- A pivot between a lever and a locking bar in a switch interlock. It stays fixed in the lever, and the bar swings on it by about 87°.
- Datum: the lever's outer face, measured outward.
- The lever is 8 mm thick, of weldable steel, with a 12.1 mm hole. Behind it there is free room round the hole.
- The bar is 8 mm thick with a 12.3 mm hole. It lies from 0.5 to 8.5 mm, and needs about 0.5 mm of play on each side.
- The frame's web is 13.5 mm out, and the pin sweeps past it.
- The bar has to be fitted after the pin is fixed, and must not come off in service.
- Load: 5.5 kN across the pin when the bar is blocked. This is 160 Nm on the shaft at an arm of 29 mm.
- Greased, in a dry room; 1,000 switches a year, one pin in each.

With the bar hung on one side of the lever, the pin is a short cantilever. The blocked bar's 5.5 kN acts 4.5 mm from the lever's face, which is 25 Nm. A 12 mm pin sees 24,800 / 170 = 146 MPa. At 10 mm it would be about 250 MPa, beyond the yield of mild steel.

Mild steel is chosen because the pin is welded to the lever. It is turned from bar, and zinc-plated after welding. It is 24 mm long and sticks out 4 mm behind the lever, which gives the weld a corner to fill. On that side the weld stays clear of the bar.

An E-clip keeps the bar on, since it goes on from the side after the bar and takes little room in front of the web. Its groove is 9 mm in diameter and 1.15 mm wide for a 1.1 mm clip, and starts 9 mm from the lever. That leaves the bar its 0.5 mm of play on each side. Beyond the groove 1.85 mm of full diameter backs the clip, and the pin ends 1.5 mm short of the web.

CAD program (CadQuery, mm):

```python
"""Lever pin."""

import cadquery as cq

CAM_T = 8
LEVER_PIN_D = 12
LEVER_PIN_OUT = 4
BAR_PLAY = 0.5
GUIDE_NECK = CAM_T + 2 * BAR_PLAY
LEVER_CLIP = (9, 18.5, 1.1)
CLIP_LAND = 3
CLIP_PLAY = 0.05


def ring(outside, bore, length):
    return cq.Workplane("XY").circle(outside / 2).circle(bore / 2).extrude(length)


def clipped_pin(d, length, groove, _, t):
    """Its groove for an E-clip starts at z = 0."""
    return (
        cq.Workplane("XY", origin=(0, 0, CLIP_LAND))
        .circle(d / 2)
        .extrude(-(length + CLIP_LAND))
        .cut(ring(d, groove, t + CLIP_PLAY))
    )


result = clipped_pin(LEVER_PIN_D, GUIDE_NECK + CAM_T + LEVER_PIN_OUT, *LEVER_CLIP)
```
